People lift this 4.6 kg drone by its belly, where the skin is only 0.4 thick. A liner has to back it. Millimetres: x forward from 2 ahead of the motor bases, y left, z up from the skins' parting.

- Bond 0.55 inside the lower skin, whose outer face on the centreline is at z -44 at x -178, -37 at x -236 and -29 at x -294.
- Two stiff tubes, 12 across and 322 long, run above it from (-455, ±25, 0) through (-180, ±96, -14.3). They may carry load.
- A support for electronics is bonded to the skin by a flange 9 wide, whose outside is x -270.5 to -217.5, y ±32.5. Inside it, 35 by 47 of skin is open.
- Keels stand ahead of x -203, from y ±92 outward; their 15 sleeves surround the tubes' front 60.
- Free length: x -402 to -156. Webs stand at y ±107.
- Grip load: 45 N, anywhere.
- Leave the middle open for wiring. 200 a year.

A grip of 45 N would push the bare skin in, so I spread it over rigid bead foam 5 thick. A flat lining alone would still bend across the belly's width, so three ribs, 8 thick, cross it at x -350, -305 and -192. Their tops stop at z -6, -9 and -21, which leaves the space above them for wiring.

The tubes lie in foam beds 8 wide. These are narrower than the tubes, so they end about 4.5 below the tubes' axes and cradle the bottom quarter of each. Glue then holds them to the lining, and the two rear ribs have something stiff to end on.

A window round the electronics support lets that piece reach the skin. Its play is 1.2 at the parting, of which the draft leaves 0.5 at the skin. The window alone would leave the 35 by 47 of skin inside the support's flange bare, and a grip of 45 N there would push it in. So a loose pad of the same foam, 34 by 46 and 10 thick, is bonded to the skin inside the flange. It is a separate piece because the flange closes all round it, and it goes in after the support, which places it. The program builds it apart from the liner, under the name pad. Its underside follows the skin, which rises by about 2 from the middle to the pad's sides.

No rib crosses the pad, so it is twice as thick as the lining. Taken as a beam across the 35, and bonded to the much stiffer skin, it is stressed to (45 x 35 / 4) / (46 x 10² / 3) = 0.26 MPa. This foam, at 30 g a litre, bears about 0.4 MPa in bending.

The liner's sides narrow ahead of x -205 to pass inside the keels.

Everything is open from above and has 1 degree of draft, so one simple mould forms the liner and, inside its window, the pad. The pad's cavity needs its own filling point.

CAD program (CadQuery, mm):

```python
"""Belly liner. Backs the belly where the aircraft is gripped; its two rear ribs span between the longerons (the two stiff tubes), which are bonded into its beds; the front rib ends short of them, at the liner's edge. A loose pad, built apart from the liner, backs the skin inside the flange of the tray support (the electronics support)."""

import math
import cadquery as cq

TAIL_X = -603  # the ground when it stands: tail, wingtips and feet end here
SKIN = 0.4
EDGE = 0.7  # half the thickness of every trailing edge
BOND = 0.1  # glue line
SKIN_BOND = 0.15  # glue line on a formed skin's free side and rim
BONDED = SKIN + SKIN_BOND
DRAFT = math.tan(math.radians(3))
ROOT_Y = 108
BROW_X = -4
SHOULDER_X = -63
HINGE_ROOT_X = -294
BODY_ROWS = {  # trailing edge, and heights below the parting
    0: (TAIL_X, (42, 46, 44, 37, 29, 10)),
    27: (-570, (40, 44, 41.5, 34, 26, 9.5)),
    54: (-537.5, (35, 38, 36, 29.5, 23, 9.2)),
    81: (-505, (28, 30, 28.5, 24, 19.5, 9)),
    ROOT_Y: (-472, (24, 25, 23, 20, 16, 9)),
}
BROW = {0: 38, 27: 35, 54: 32, 81: 29, ROOT_Y: 26}  # heights at BROW_X, below
SPAR_X = -180
LONGERON_D = 12
LONGERON_LENGTH = 322
LONGERON_FROM, LONGERON_UNDER_SPAR = (-455, 25, 0), (SPAR_X, 96, -14.3)
LINER = 5
BELLY_LINER = [(-157, 90), (-205, 80), (-205, 101), (-401.5, 101)]  # one half
BELLY_RIBS, BELLY_RIB_T, LONGERON_BED = {-350: -6, -305: -9, -192: -21}, 8, 8  # x and top of each rib; width of the foam under a longeron
CORE_DRAFT, CORE_PLAY = math.tan(math.radians(1)), 0.6
TRAY_POSTS = (-266, -222, -28, 28)
TRAY_FOOT = 4.5


def corners(x0, x1, y0, y1):
    return [(x0, y0), (x1, y0), (x1, y1), (x0, y1)]


def grown(points, by):
    """The polygon with every side moved out by so much."""
    ring = [cq.Vector(x, y, 0) for x, y in points]
    sides = list(zip(ring, ring[1:] + ring[:1]))
    turn = math.copysign(1, sum(a.cross(b).z for a, b in sides))
    normals = [(b - a).normalized().cross(cq.Vector(0, 0, turn)) for a, b in sides]
    moved = [p + (m + n) * (by / (1 + m.dot(n))) for p, m, n in zip(ring, normals[-1:] + normals, normals)]
    return [(p.x, p.y) for p in moved]


def drafted(points, grow=0, height=60):
    """A prism down from the parting that narrows (or, with grow, widens) by its draft."""
    far = grown(points, (1 if grow else -1) * CORE_DRAFT * height)
    return (
        cq.Workplane("XY")
        .polyline(points).close()
        .workplane(offset=-height)
        .polyline(far).close()
        .loft(ruled=True)
    )


def with_image(points):
    """The outline of which the points are the left half."""
    return points + [(x, -y) for x, y in reversed(points)]


def station(y, lean=0):
    """Gives the points of a half section at span y; a station that ends a moulding leans by its draft."""
    return lambda x, h: cq.Vector(x, y + lean * DRAFT * h, -h)


def run(at, x0, x1, heights, slope0, slope1):
    """A smooth run from x0 aft to x1 through evenly spaced heights."""
    n = len(heights) - 1
    step = (x0 - x1) / n
    points = [at(x0 - k * step, h) for k, h in enumerate(heights)]
    ways = [at(-step, slope * step) - at(0, 0) for slope in (slope0, slope1)]
    return cq.Edge.makeSpline(points, tangents=ways, parameters=[float(k) for k in range(n + 1)], scale=False)


def body_section(y, inset):
    """A half section of the centre body, shut by a drafted rear wall and the parting."""
    past = 12
    at = station(y - inset, -1) if y == ROOT_Y else station(y)
    trailing, heights = BODY_ROWS[y]
    h = [max(v - inset, -inset / 4) for v in (*heights, EDGE)]
    step, last = (SHOULDER_X - HINGE_ROOT_X) / 4, (HINGE_ROOT_X - trailing - inset) / 2
    rise = 1.7 * (h[1] - h[0]) / step
    fall = ((h[4] - h[3]) / step * last + (h[5] - h[4]) / last * step) / (step + last)

    shoulder, end = at(SHOULDER_X, h[0]), at(trailing + inset, h[6])
    brow = shoulder + (at(BROW_X, BROW[y] - inset) - shoulder) * (1 + past / (BROW_X - SHOULDER_X))
    start = at(brow.x - DRAFT * brow.z, -inset / 2)
    foot = at(end.x - DRAFT * (h[6] + inset / 2), -inset / 2)
    return cq.Wire.assembleEdges([
        cq.Edge.makeLine(start, brow),
        cq.Edge.makeLine(brow, shoulder),
        run(at, SHOULDER_X, HINGE_ROOT_X, h[:5], rise, fall),
        run(at, HINGE_ROOT_X, trailing + inset, h[4:], fall, 0.8 * (h[6] - h[5]) / last),
        cq.Edge.makeLine(end, foot),
        cq.Edge.makeLine(foot, start),
    ])


def centre_half(inset):
    """The lower half of the centre body; it runs on past the nose's seam."""
    left = cq.Solid.makeLoft([body_section(y, inset) for y in BODY_ROWS])
    return cq.Workplane(obj=left).mirror("XZ", union=True)


def above(plane):
    return cq.Workplane(plane).box(600, 600, 60, centered=(True, True, False))


(x0, y0, z0), (x1, y1, z1) = LONGERON_FROM, LONGERON_UNDER_SPAR


def longeron_y(x):
    return y0 + (y1 - y0) * (x - x0) / (x1 - x0)


# what is hollowed out of the liner from the parting
room = drafted(grown(with_image(BELLY_LINER), 5)).intersect(centre_half(BONDED + LINER))
over_longerons = above(cq.Plane(LONGERON_FROM, xDir=(x1 - x0, 0, z1 - z0), normal=(z0 - z1, 0, x1 - x0)))
for s in (1, -1):
    bed = [(x, s * (longeron_y(x) + across * LONGERON_BED / 2)) for x, across in ((-420, -1), (-215, -1), (-215, 1), (-420, 1))]
    room = room.cut(drafted(bed, grow=1).cut(over_longerons))
for x, top in BELLY_RIBS.items():
    rib = drafted(corners(x - BELLY_RIB_T / 2, x + BELLY_RIB_T / 2, -longeron_y(x), longeron_y(x)), grow=1)
    room = room.cut(rib.cut(above(cq.Plane((x, 0, top)))))

window = drafted(grown(corners(*TRAY_POSTS), TRAY_FOOT + 2 * CORE_PLAY))

# the room of both longerons
longeron_way = (
    cq.Workplane(cq.Plane(LONGERON_FROM, normal=(x1 - x0, y1 - y0, z1 - z0)))
    .circle(LONGERON_D / 2 + BOND)
    .extrude(LONGERON_LENGTH + 25)
    .mirror("XZ", union=True)
)

result = (
    drafted(with_image(BELLY_LINER))
    .intersect(centre_half(BONDED))
    .cut(room)
    .cut(window)
    .cut(longeron_way)
)
```
